- Two upright rods guide the height carriage of a robot mower's cutter; this is one of them. 24,000 a year.
- Below, it stands on a steel plate 3 mm thick; above, it carries a steel bridge 2 mm thick. Both have a 6.08 mm hole on the rod's axis and are held by an M4 x 10 screw from outside. The plate is fixed to the case; nothing but the two rods holds the bridge.
- The carriage's plastic bush is 26 mm long and reamed to 8.1 mm on one rod, and to 8.3 mm on the other, which only keeps the carriage from turning. It travels 40 mm, and plate and bridge are its end stops.
- The cutter's axis is 66 mm to one side of the rods, the lifting screw, which hangs in the bridge, 14 mm to the other. With 100 N on the cutter, the carriage tilts with 8 N m, and one rod may have to take it all.
- Inside a sealed case, with some condensation. No regular greasing.

The length follows from the travel: 26 mm of bush plus 40 mm of stroke makes 66 mm between the shoulders.

The worst bending comes at the foot. The bridge stands on the rods alone and can't hold their tops against the tilt, so at every height it runs down to the plate. Only the lifting screw's force on the bridge gives back 100 N x 14 mm = 1.4 N m, half to each rod. A rod that takes the whole tilt has 8 - 0.7 = 7.3 N m at its foot. On 12 mm of rod, bored for the M6 thread, that is 7,300 / 159 = 46 MPa, well under the 240 MPa or so at which stainless 303 yields. This steel also turns freely and doesn't rust against a dry bush.

The joint at the foot sets the thickness. An 8 mm rod would stand the bending, at 7,300 / 47.1 = 155 MPa, but its joint would be too weak. A stainless M4 clamps with about 3 kN, and with a 6 mm spigot the shoulder would bear on a ring from 3.04 to 3.7 mm in radius. It would start to lift on one side at 3,000 x (3.7² + 3.04²) / (4 x 3.7) = 4,650 N mm, or 4.65 N m, where 7.3 are needed, so the rod would rock and work loose. So the rod is 12 mm thick, with 8 mm spigots and M6 x 10 screws. At 6.5 kN that joint holds 6,500 x (5.7² + 4.04²) / (4 x 5.7) = 13,900 N mm, or 13.9 N m.

The neighbours must grow with it. The designer of plate and bridge is asked for holes of 8.08 mm instead of 6.08, and for M6 x 10 screws instead of M4 x 10. The carriage's designer is asked to ream the bushes to 12.1 and 12.3 mm, and to make the bosses round them 4 mm wider.

Each end has an 8 mm spigot that finds the punched hole. It is 1.7 mm long, shorter than the 2 mm bridge, so the screw clamps the sheet and not the spigot. The M6 threads are 11 mm deep, enough for the screw at either end. Both ends are alike, so the rod can't go in upside down.

The part in CadQuery (millimetres):

```python
"""Guide rod."""

import cadquery as cq

CUT_TRAVEL = 20
CARRIAGE_TOP = 163
BUSH_LENGTH = 26
ROD_D = 12  # its shoulder must not lift from the plate when the carriage tilts
GUIDE_Z = 140
GUIDE_PLATE = 3
SPIGOT_D = 8
SPIGOT_LENGTH = 1.7
ROD_FOOT = GUIDE_Z + GUIDE_PLATE
ROD_TOP = CARRIAGE_TOP + BUSH_LENGTH + CUT_TRAVEL
ROD_THREAD = 11  # M6

length, r = ROD_TOP - ROD_FOOT, ROD_D / 2
spigot, hole = SPIGOT_D / 2, [(0, ROD_THREAD + 4.5), (2.5, ROD_THREAD + 3), (2.5, ROD_THREAD), (3, ROD_THREAD), (3, 0)]
end = [*((a, b - SPIGOT_LENGTH) for a, b in hole), (spigot - 0.3, -SPIGOT_LENGTH), (spigot, 0.3 - SPIGOT_LENGTH), (spigot, 0), (r - 0.3, 0), (r, 0.3)]

result = (
    cq.Workplane("XZ")
    .polyline([*end, *((a, length - b) for a, b in reversed(end))])
    .close()
    .revolve(360, (0, 0, 0), (0, 1, 0))
)
```
